Two hinged blades make one propeller of a 249 g drone. This one is for the rotors that turn anticlockwise, seen from above.

- Datum: the pivot on the motor's top face, x outward, z up, mm.
- The pivot is a screw with a 2.8 shank, 2.7 long under a head 3.8 across and 0.8 high. The blade swings freely on it.
- The pivot stands 4.2 from the motor's axis, with the other blade's pivot 8.4 away.
- The next rotor's axis is 160 away, so the tip must stay within 75 of its own axis.
- Lift: 0.31 N a blade in hover, at about 6,000 rpm and with as little power as possible; twice that in a climb.
- Top speed 10,000 rpm.
- The owner may hit a branch with it, and it should cost little to replace.
- 600,000 a year, spares excluded.

A large disc needs the least power, so the tip reaches 67 mm from the pivot, 71 mm from the motor's axis. The chord grows to 17 mm at 19 mm out and then narrows. The pitch falls from 25 to 9.5 degrees, because the outer stations move faster through the air.

I mould it in nylon with 30% glass, gated at the root so that the fibres lie along the span. At 10,000 rpm a blade of about 1 g pulls some 36 N at its root. The section there is 4 x 1.9 mm, of which the round nose and the taper leave 5.8 mm², and it sees only about 6 N/mm² of tension.

Most of the span is 0.8 mm thick, which fills reliably but costs a little power against a thinner section. A 4% camber, a round nose and a taper to 0.5 mm at the trailing edge win some of it back. The hub is 6.6 mm across, so it clears its neighbour, and the screw's head sits on a 2.6 mm floor with 0.1 mm of play.

The model, in FreeCAD:

```python
"""Anticlockwise blade."""

import math
import FreeCAD as App
import Part
from FreeCAD import Vector

HUB_D, HUB_H, HUB_FLOOR, HUB_MID = 6.6, 6.4, 2.6, 2.9
CONING = 2.5
CAMBER = 0.04  # share of the chord
BLADE_EDGE, BLADE_TAIL = 0.5, 0.3  # behind its round nose the section keeps its station's thickness, and then tapers at this slope (steeper near the root) to the trailing edge
BLADE_ROWS = [(2.4, 3.4, 1.7, 16, 2), (5, 4, 2, 20, 1.9), (9, 8.6, 3.8, 25, 1.35), (14, 15, 6, 25, 0.95), (19, 17, 6.6, 23, 0.85), (30, 15.8, 6, 18, 0.8),
              (45, 12.8, 4.8, 13.5, 0.8), (59, 9.8, 3.4, 10.5, 0.8), (64.5, 8.4, 2.7, 10, 0.8), (67, 5.8, 1.2, 9.5, 0.8)]
SHOULDER_D = 2.8
SCREW_HEAD = (3.8, 0.8)


def sin(degrees):
    return math.sin(math.radians(degrees))


def cos(degrees):
    return math.cos(math.radians(degrees))


def tan(degrees):
    return math.tan(math.radians(degrees))


def stations(rows, count):
    """Rows at even steps, on curves that pass through the given ones and never overshoot them."""
    rates = [[(v - u) / (b[0] - a[0]) for u, v in zip(a, b)] for a, b in zip(rows, rows[1:])]
    slopes = [rates[0], *([2 * p * q / (p + q) if p * q > 0 else 0 for p, q in zip(a, b)] for a, b in zip(rates, rates[1:])), rates[-1]]
    out = []
    for i in range(count):
        x = rows[0][0] + (rows[-1][0] - rows[0][0]) * i / (count - 1)
        k = max(j for j in range(len(rows) - 1) if rows[j][0] <= x + 1e-9)
        h = rows[k + 1][0] - rows[k][0]
        t = (x - rows[k][0]) / h
        out.append([(1 + 2 * t) * (1 - t) ** 2 * a + t * (1 - t) ** 2 * h * p + t * t * (3 - 2 * t) * b + t * t * (t - 1) * h * q
                    for a, b, p, q in zip(rows[k], rows[k + 1], slopes[k], slopes[k + 1])])
    return out


def blade_point(station, back, up=0):
    """A point of a station's section: so far behind the leading edge, and so far over the mean line."""
    x, chord, lead, pitch, thick = station
    middle = HUB_MID + (x - BLADE_ROWS[0][0]) * tan(CONING)
    return Vector(x, (lead - back) * cos(pitch), middle + (lead - back) * sin(pitch) + 4 * CAMBER * back * (1 - back / chord) + up / cos(pitch))


def blade_section(station):
    x, chord, lead, pitch, thick = station
    nose, tail = min(thick, chord / 3), chord - min((thick - BLADE_EDGE) / BLADE_TAIL, chord / 2)
    edges = [Part.LineSegment(*(blade_point(station, chord, side * BLADE_EDGE / 2) for side in (-1, 1))).toShape()]
    for side in (1, -1):
        corner, front, middle, rear = (blade_point(station, back, side * thick / 2) for back in (0, nose, (nose + tail) / 2, tail))
        bend = Part.BezierCurve()
        bend.setPoles([blade_point(station, 0), corner, front])
        flank = Part.BSplineCurve()
        flank.interpolate([front, middle, rear])
        taper = Part.LineSegment(rear, blade_point(station, chord, side * BLADE_EDGE / 2))
        # over the top to the nose, and back underneath
        curves = [taper, flank, bend] if side > 0 else [bend, flank, taper]
        edges += [curve.toShape() for curve in curves]
    return Part.Wire(edges)


def make_ccw_blade():
    profile = [(SHOULDER_D / 2 + 0.06, 0), (HUB_D / 2 - 0.05, 0), (HUB_D / 2, HUB_MID), (HUB_D / 2 - 0.06, HUB_H - 0.3), (HUB_D / 2 - 0.35, HUB_H),
               (SCREW_HEAD[0] / 2 + 0.16, HUB_H), (SCREW_HEAD[0] / 2 + 0.12, HUB_FLOOR), (SHOULDER_D / 2 + 0.06, HUB_FLOOR)]
    points = [Vector(0, r, z) for r, z in profile]
    hub = Part.Face(Part.makePolygon(points + points[:1])).revolve(Vector(0, 0, 0), Vector(0, 0, 1), 360)
    blade = Part.makeLoft([blade_section(station) for station in stations(BLADE_ROWS, 27)], True, False, False, 8)
    return hub.fuse(blade)


result = make_ccw_blade()
Part.show(result)
```
